- Two of these, welded together, form the closed column under a robot.
- Above: a plate of 710 × 680 mm with 25 mm corner radii, flush with the column all round.
- Below: a flat foot plate. The gap between the two plates is 840 mm.
- Ribs are welded to the column's lower end, 255 mm either side of each face's centreline; they need flat wall there.
- Loads on the whole column: 20 kN m of bending and 10.5 kN m of twist, reversing with every move.
- The column should be stiff, as its bending shows at the end of a long arm.
- Wet, dirty foundry floor.
- 2,000 a year.

A box can be made from four plates with four corner seams, or from two bent channels with two seams. I take the channels: the brake makes the corners, and the seams lie in the middle of the 710 mm sides, on flat metal.

Each half is 840 mm high, 680 mm wide and 355 mm deep, in 10 mm S235. The inner bend radius is 15 mm, so the outside comes to 25 mm and matches the plate above. The walls are flat where the ribs stand.

Strength asks little. The closed box has a section modulus of about 6.1 million mm³, so 20 kN m gives 3 MPa, and the twist adds about 1 MPa of shear. I keep 10 mm for stiffness. The blank is a plain rectangle without holes.

The model, in FreeCAD:

```python
"""Column half."""

import FreeCAD as App
import Part
from FreeCAD import Vector

PEDESTAL_H = 890


def bend_radius(t):
    return t if t < 6 else 1.5 * t


def rounded_block(x, y, z0, height, r):
    """A block from x = 0 to x and from -y to y, with its two upright edges at x rounded."""
    block = Part.makeBox(x, 2 * y, height, Vector(0, -y, z0))
    corners = [e for e in block.Edges
               if abs(e.CenterOfMass.x - x) < 1e-6 and abs(abs(e.CenterOfMass.y) - y) < 1e-6]
    return block.makeFillet(r, corners)


COLUMN_X, COLUMN_Y, COLUMN_T, SLAB_T = 355, 340, 10, 25
COLUMN_H = PEDESTAL_H - 2 * SLAB_T

z0 = SLAB_T - PEDESTAL_H
r = bend_radius(COLUMN_T)
outer = rounded_block(COLUMN_X, COLUMN_Y, z0, COLUMN_H, r + COLUMN_T)
inner = rounded_block(COLUMN_X - COLUMN_T, COLUMN_Y - COLUMN_T, z0, COLUMN_H, r)

result = outer.cut(inner)
Part.show(result)
```
